When a robot arm is set to zero, a lug on its turning part must line up with a fixed mark beside the base. This part holds the mark.

- It stands on a 14 mm steel deck and is held from below by an M8 × 30 screw on its axis.
- The lug passes overhead. Its underside is 168 mm above the deck, and it mustn't touch.
- A rib of the base stands 15 mm from the axis.
- The mark is a brass block, 22 × 22 × 5 mm, with its back 11 mm from the axis and its upper edge 166 mm above the deck. One M4 × 12 screw holds it, on the post's centre line, 11 mm below that edge.
- No working load, but people knock against it. It is wiped down with the machine and stays unpainted.
- 150 a year.

Bright round bar needs almost no work here. Ø28 leaves 1 mm to the rib, and a length of 166 mm leaves 2 mm under the lug. Stainless 303 stands wiping without paint and cuts freely.

The bar is faced and chamfered at both ends. The foot is tapped M8, 18 mm deep: the screw comes 16 mm out of the deck, so it can't bottom. At the head, a flat 22 mm high is milled 11 mm from the axis. It seats the brass block flush with the post's top, and the step at its lower end keeps the block from turning on its single screw. The M4 thread in it is 9 mm deep, for the 7 mm of screw that passes the block.

The part in CadQuery (millimetres):

```python
"""Zero post."""

import cadquery as cq

STOCK = 3
ZERO_D = 28
ZERO_H = 166
PITCH = {3: 0.5, 4: 0.7, 5: 0.8, 6: 1, 8: 1.25, 10: 1.5, 12: 1.75, 16: 2}
TAP_DRILL = {3: 2.5, 4: 3.3, 5: 4.2, 6: 5, 8: 6.8, 10: 8.5, 12: 10.2, 16: 14}


def tapped(face, d, depth):
    """The waste of a tapped hole that goes into the face."""
    thread = face.circle(d / 2).extrude(-depth)
    core = face.circle(TAP_DRILL[d] / 2).extrude(-(depth + 3 * PITCH[d]))
    return thread.union(core)


ZERO_BLOCK = (22, 22, 5)
ZERO_FLAT = 11
ZERO_POST = [(0, 0), (ZERO_D / 2 - 0.5, 0), (ZERO_D / 2, 0.5), (ZERO_D / 2, ZERO_H - 1), (ZERO_D / 2 - 1, ZERO_H), (0, ZERO_H)]

foot = cq.Workplane(cq.Plane(origin=(0, 0, 0), xDir=(1, 0, 0), normal=(0, 0, -1)))
head = cq.Workplane("XZ", origin=(0, -ZERO_FLAT, ZERO_H - ZERO_BLOCK[1] / 2))

piece = cq.Workplane("XZ").polyline(ZERO_POST).close().revolve(360, (0, 0, 0), (0, 1, 0))

# foot screw
piece = piece.cut(tapped(foot, 8, 18))

# flat for the block
piece = piece.cut(head.moveTo(0, 2).rect(36, ZERO_BLOCK[1] + 4).extrude(STOCK + 1))

# block's screw
piece = piece.cut(tapped(head, 4, 9))

result = piece
```
